Two hose pumps of about 2 kg each hang beside a machine frame on this panel. Positions are x from the machine's middle and z above the bench. The panel lies behind an upright, x -250 to -190, with M5 slots at x -240 and -200, and behind a horizontal rail, x -470 to -250, with a slot at z 112.

The pump axes are at x -359, z 372 and 196. Each pump has M4 bolts 75 mm either side, 57 below and 73 above its axis, and a 56.4 mm square motor passing through. From behind, a key must reach its screws at ±22.8 (46.7 below), ±53.8 (5.8 below) and ±70.2 (11.8 above). A socket bracket bolts on at x -420.5 and -298.5, z 112, and cable clips at (-240, 325), (-240, 230) and (-200, 165). Operators lean on the outer side, 62 mm beyond the axis, with 50 N. Forty a year.

The operator's push decides the thickness. It acts at x = -421, 181 mm from the nearest bolts at -240. A 405 mm strip of 10 mm PVC, at 3,000 MPa, gives 50 x 181³ / (3 x 3,000 x 33,750) = 1 mm. The windows weaken it and the rail below helps. A 6 mm sheet would bend over four times as far.

The outline of 305 x 405 mm covers both pumps and overlaps the upright, where six M5 bolts in two columns hold it; one more goes into the rail, as do the socket bracket's two.

Each motor passes through a 64 mm square window, with 3.8 mm to spare all round. Six 9 mm holes beside each window let a key through, so a pump can be opened without taking it off.

Every feature goes straight through, so the router cuts the sheet from one side. It's taped down so that the two window slugs stay put. PVC also stands a burst hose.

The part in CadQuery (millimetres):

```python
"""Pump panel, seen from the front.

The origin is the middle of its rear face, at x -347.5 and z 289.5 in the machine; here y points up and z to the front.
"""

import math
import cadquery as cq

CELL = 20
PANEL_RAIL_Z = 102
M5_CLEAR = 5.5
M4_CLEAR = 4.5
PANEL_W, PANEL_H, PANEL_X, PANEL_Z = 305, 405, -347.5, 289.5
PANEL_T = 10
PUMP_X = -359
PUMP_Z = (372, 196)
PANEL_WINDOW, PANEL_WINDOW_R, PANEL_ACCESS = 64, 6, 9  # for the motor, and for a key to reach the pump's screws
PANEL_BOLTS = [(x, z) for x in (-240, -200) for z in (130, 290, 440)]  # into the upright
RAIL_BOLT_Z = PANEL_RAIL_Z + CELL / 2
RAIL_BOLT = (-460, RAIL_BOLT_Z)  # into the panel rail
PANEL_CLIPS = [(-240, 325), (-240, 230), (-200, 165)]
DOCK_BOLTS = [(x, RAIL_BOLT_Z) for x in (-420.5, -298.5)]
PUMP_UP = 8
PUMP_BOLTS = [(sx * 75, PUMP_UP + sy * 65) for sx in (-1, 1) for sy in (-1, 1)]  # M4
SKIRT_R = 52
SKIRT_SCREW_ANGLE = 26
GRIP_AT = (62, 3)
GRIP_ANGLE = 47
GRIP_SCREW = 12


def sin(degrees):
    return math.sin(math.radians(degrees))


def cos(degrees):
    return math.cos(math.radians(degrees))


PANEL_WINDOWS = [(PUMP_X - PANEL_X, z - PANEL_Z) for z in PUMP_Z]
PANEL_M4 = [(x + u, y + v) for x, y in PANEL_WINDOWS for u, v in PUMP_BOLTS]
PANEL_M5 = [(x - PANEL_X, z - PANEL_Z) for x, z in [*PANEL_BOLTS, *PANEL_CLIPS, *DOCK_BOLTS, RAIL_BOLT]]
SKIRT_SCREWS = [(s * SKIRT_R * sin(SKIRT_SCREW_ANGLE), -SKIRT_R * cos(SKIRT_SCREW_ANGLE)) for s in (-1, 1)]
GRIP_SCREWS = [(s * (GRIP_AT[0] + k * GRIP_SCREW * cos(GRIP_ANGLE)), GRIP_AT[1] + k * GRIP_SCREW * sin(GRIP_ANGLE)) for s in (-1, 1) for k in (-1, 1)]
PANEL_KEYS = [(x + u, y + v) for x, y in PANEL_WINDOWS for u, v in SKIRT_SCREWS + GRIP_SCREWS]

windows = (
    cq.Workplane("XY")
    .pushPoints(PANEL_WINDOWS)
    .rect(PANEL_WINDOW, PANEL_WINDOW)
    .extrude(PANEL_T)
    .edges("|Z")
    .fillet(PANEL_WINDOW_R)
)

panel = (
    cq.Workplane("XY")
    .box(PANEL_W, PANEL_H, PANEL_T, centered=(True, True, False))
    .cut(windows)
    .faces(">Z")
    .workplane(origin=(0, 0, PANEL_T))
    .pushPoints(PANEL_M4)
    .hole(M4_CLEAR)
    .pushPoints(PANEL_M5)
    .hole(M5_CLEAR)
    .pushPoints(PANEL_KEYS)
    .hole(PANEL_ACCESS)
)

result = panel
```
